The front of a small steam boiler is closed by a removable cover that carries its heaters and level fittings.

- It bolts to a flange with 24 M6 threads evenly spaced on a 350 mm circle, the top two 7.5° either side of the vertical. The flange's bore is 310 mm, and its O-ring groove reaches 329 mm across.
- Two screw-in heaters have G1 1/2 threads, 47.8 mm across, and 68 mm terminal caps outside. Back nuts, 60 mm across flats, are fixed inside the cover, so that a heater can be changed without taking it off.
- The heaters must stay well under water at the low level, 46 mm above the centre, where a level probe enters.
- A try cock enters 129 mm above the centre. Probe and cock both have R1/4 taper threads.
- Steam is at 1.2 bar; nothing may yield at 1.8 bar.
- 120 a year.

Bending sets the thickness. Taken as a disc held at the bolt circle, 9.53 mm plate sees 1.24 x 0.18 x (175 / 9.53)² = 75 MPa at 1.8 bar. The edge of a large hole can double that to 150 MPa, under the 205 MPa yield of cold stainless 304, but close to the 155 MPa or so that is left at 130 °C. Plate of 6.35 mm would reach about 340 MPa.

The heaters sit 63 mm either side of the centre and 67 mm below it. Their threads are then 89 mm under the low water level, the nuts clear the flange's bore by 28 mm, and 58 mm stays free between the caps. The holes are 48.5 mm, clear of the threads, which engage the nuts.

The probe and cock screw straight into the plate; 9.53 mm gives about seven turns.

Pressure puts 15.3 kN on the bolts, about 640 N each, through 7 mm holes. The disc is 374 mm across, laser cut, then drilled and tapped.

CAD program (FreeCAD, mm):

```python
"""Boiler cover."""

import math

import FreeCAD as App
import Part
from FreeCAD import Vector

PLATE_10 = 9.53
BSP14 = (13.16, 1.337, 11.5)
COVER_D = 374
COVER_BOLT_R = 175
COVER_BOLTS = 24
HEATERS, HEATER_HOLE = [(-63, -67), (63, -67)], 48.5  # G1 1/2 screw-in heaters
COCK_UP, PROBE_UP = 129, 46


def hole(x, y, d):
    return Part.makeCylinder(d / 2, PLATE_10 + 2, Vector(x, y, -1))


holes = []
for i in range(COVER_BOLTS):
    a = math.radians((180 + 360 * i) / COVER_BOLTS)
    holes.append(hole(COVER_BOLT_R * math.cos(a), COVER_BOLT_R * math.sin(a), 7))
holes += [hole(x, y, HEATER_HOLE) for x, y in HEATERS]
holes += [hole(0, y, BSP14[0]) for y in (COCK_UP, PROBE_UP)]

cover = Part.makeCylinder(COVER_D / 2, PLATE_10).cut(holes)

result = cover
Part.show(result)
```
